Two parallel shafts guide the carriage of a precision stage, so 800 are needed a year. Measured from the stage's front face, each is held in wall bores from 0 to 4 mm and from 37.5 to 40 mm; the bores are 3.0 mm for one shaft and 3.1 mm for the other, and neither end may stand out. Between the walls, 1.2 mm steel balls roll directly on the shaft inside a hardened race of 5.38 mm bore, with about 1 µm of preload: the balls are picked by gauge, 1 µm over the measured gap between shaft and race. Each shaft sees up to 18 N across it, or a moment of 0.2 N·m, but the carriage must run straight within 2 µm when only 0.74 N rests on each. It is pushed in endwise through the loaded ball cage, in dry room air.

Balls running straight on the surface call for hardened steel, so the shaft is 440C at 58 HRC. It is turned, hardened, ground centreless and passivated. Grinding is quickest on a plain cylinder, so there are no grooves, flats or threads.

The diameter is 2.98 mm: the race bore less two balls, and 0.02 mm under the tighter wall bore for adhesive. Over the 33.5 mm span, 0.74 N bends it by FL³/192EI = 0.19 µm, a tenth of the allowance. Under 18 N it bends by about 4.5 µm, which is acceptable because straightness is asked only at light load.

The length is 39.7 ± 0.1 mm. A shaft of 40 mm, flush with both outer faces, would leave nothing for tolerance: the frame may come out 0.15 mm short, and an end would then stand out by as much. Now the longest shaft, 39.8 mm, still lies 0.05 mm inside the shortest frame, 39.85 mm. A 0.3 mm chamfer at each end leads it through the balls. The ground surface is held to h5 and Ra 0.2, since any waviness shows in the carriage's path. Neither limits a bow, so the shaft must also be straight within 3 µm over its length. Over the 18 mm of travel such a bow shifts the carriage by 3 × (9/20)² = 0.6 µm, which with the 0.19 µm of bending stays within the 2 µm.

The model, in CadQuery:

```python
"""Guide shaft."""

import cadquery as cq

LENGTH = 39.7  # within 0.1; the frame of 40 may come out 0.15 short, and no end may stand out
MASTER_BORE = 3
BOND = 0.02  # play of a bonded seat, off the shaft
SHAFT_D, SHAFT_CHAMFER = MASTER_BORE - BOND, 0.3

result = (
    cq.Workplane("XY")
    .circle(SHAFT_D / 2)
    .extrude(LENGTH)
    .edges("%CIRCLE")
    .chamfer(SHAFT_CHAMFER)
)
```
